This bracket hangs the line end of a 24 kg plug-in box from two busway rails. Measure sideways from the centreline, outward from its mounting face and up from the box top.

The mounting face is upright, with M6 screws at ±35 mm, 27 mm up. The rails' lips, between 51 and 55.5 mm each side, rest on the bracket 50 mm up.

Two clamp hooks stand on the bracket at ±73 mm, 11 mm out, each drawn down by an M6 bolt from below. A hook is 12 mm wide, its heel reaches 12.5 mm outboard of the bolt, and its nut is 16 mm long across the hook. Loosened, it must slide 4.5 mm each way sideways without twisting.

A bolt pulls up to 1,250 N (1.5 N m / (0.2 x 6 mm)). Plugging in loads each hook with about 240 N. Dry indoor air, 1,500 a year.

A hook that may slide but not twist wants a channel, and the rails want edges to be clamped on. A U gives both. It is laser-cut from 2.5 mm S235 and zinc plated. With 17 mm between legs 50 mm high there is little room for a brake's punch, so a channel die forms the U.

The 17 mm inside leaves the 16 mm nut 0.5 mm at each side, which keeps the hook square to its rail. The floor's slots, 15.2 x 6.6 mm, let the bolt move the required 4.5 mm each way.

The length is 180 mm because the heel at its outermost reaches 73 + 12.5 + 4.5 = 90 mm from centre and must still stand on the floor.

The leg at the mounting face ends at 50 mm, level with the rails' undersides. The outer leg rises to 57 mm, with a 12 mm wide notch down to 50 mm at ±55 mm for each lip.

Each notch runs from 49 to 61 mm. Its lower corners have a 1 mm radius, which leaves it flat from 50 to 60 mm, so the whole lip, from 51 to 55.5 mm, lies on the flat. A notch from 51 to 61 mm with 4 mm corners would be flat only from 55 to 57 mm: a square lip would catch on the inner corner and sit up to 4 mm too high.

CAD program (OpenSCAD, mm):

```openscad
// Front hanger. The box top is at z = 205 and the mounting face at y = -5; outward is -y.

$fn = 96;

BRACKET = 2.5;
CLEAR6 = 6.6;
TOP = 205;
HANGER_HALF = 90;
HANGER_TOP = 262;
RAIL_SEAT = 255;
HANGER_BACK = -5;
HANGER_XS = [-35, 35];
FRONT_HANGER_Z = 232;
HOOK_X = 73;
HOOK_YS = [-16, 443];
HOOK_ASIDE = 4.5;

y = 2 * HOOK_YS[0] - HANGER_BACK;
corner = 3;
reach = 6;
eps = 0.1;

module rounded_rectangle(wide, long, radius) {
    offset(r = radius)
        square([wide - 2 * radius, long - 2 * radius], center = true);
}

// Places a drawing of x and z upright at the given y.
module front(y) {
    translate([0, y, 0]) rotate([90, 0, 0]) children();
}

// A trough in y and z, with round lower corners, inset from the hanger's outside.
module trough(inset, radius, top) {
    hull() {
        for (u = [y + inset + radius, HANGER_BACK - inset - radius])
            translate([u, TOP + inset + radius]) circle(radius);
        translate([y + inset, top - 1])
            square([HANGER_BACK - y - 2 * inset, 1]);
    }
}

module section() {
    difference() {
        trough(0, 2 * BRACKET, HANGER_TOP);
        trough(BRACKET, BRACKET, HANGER_TOP + 1);
        // the back is lower than the front
        translate([HOOK_YS[0], RAIL_SEAT])
            square([HANGER_BACK - HOOK_YS[0] + 1, HANGER_TOP - RAIL_SEAT + 1]);
    }
}

module face() {
    hull() {
        for (x = [-1, 1])
            translate([x * (HANGER_HALF - corner), HANGER_TOP - corner])
                circle(corner);
        translate([-HANGER_HALF, TOP - 1]) square([2 * HANGER_HALF, 1]);
    }
}

module folded_sheet() {
    intersection() {
        rotate([90, 0, 90])
            linear_extrude(2 * (HANGER_HALF + eps), center = true) section();
        front(HANGER_BACK + 1)
            linear_extrude(HANGER_BACK - y + 2) face();
    }
}

// a loosened hook slides outward to pass the rail, and inward over it
module hook_slots(y) {
    for (x = [-HOOK_X, HOOK_X])
        translate([x, y, TOP])
            linear_extrude(2 * reach, center = true)
                rounded_rectangle(2 * HOOK_ASIDE + 6.2, CLEAR6, 2);
}

difference() {
    folded_sheet();

    // seats for the rails' lips; small corners keep them flat under the whole lip
    front(y)
        for (x = [-55, 55])
            translate([x, RAIL_SEAT + 10, 0])
                linear_extrude(2 * reach, center = true)
                    rounded_rectangle(12, 20, 1);

    front(HANGER_BACK)
        for (x = HANGER_XS)
            translate([x, FRONT_HANGER_Z, 0])
                cylinder(d = CLEAR6, h = 2 * reach, center = true);

    hook_slots(HOOK_YS[0]);
}
```
